A coil spring has to stand inside a sleeve, on the rear ends of the sleeve's 16 internal spline teeth. Their crests lie on a 14.2 mm circle, and the grooves between them reach 16.65 mm. The spring is 12.6 mm inside and 14.6 mm outside, so it would hardly catch the teeth. Give it a proper footing.

Behind the teeth the sleeve is bored 16.9 mm. A 12 mm shaft slides and turns through the middle. The spring presses with 11 to 25 N. At full stroke there is 10.5 mm between the teeth and the spring's far end, and the spring needs 9.9 mm of it. It all runs in grease. Quantity: 100,000 a year.

A flat ring is enough: it bridges the grooves and carries the spring's whole end. The outside is 16.5 mm and the hole 12.4 mm, so there is 0.2 mm of clearance all round in the bore and on the shaft. The ring reaches well over the crests, where the bare spring would overlap them by only 0.2 mm on each side.

Thickness comes straight off the spring's room, which allows 0.6 mm. I use 0.5 mm, leaving the spring 10.0 mm. Hard spring-steel strip keeps so thin a ring flat under 25 N. It is pierced and blanked in one stroke of a compound die, then tumbled to take off the burrs.

The part in OpenSCAD (millimetres):

```openscad
// Spring seat.

$fn = 96;

CLEARANCE = 0.4;
RELIEF_D = 16.9;
TAIL_D = 12;
SPRING_SEAT_T = 0.5;  // a washer on the ends of the sleeve's spline

eps = 0.01;

difference() {
    cylinder(h = SPRING_SEAT_T, d = RELIEF_D - CLEARANCE);
    translate([0, 0, -eps])
        cylinder(h = SPRING_SEAT_T + 2 * eps, d = TAIL_D + CLEARANCE);
}
```
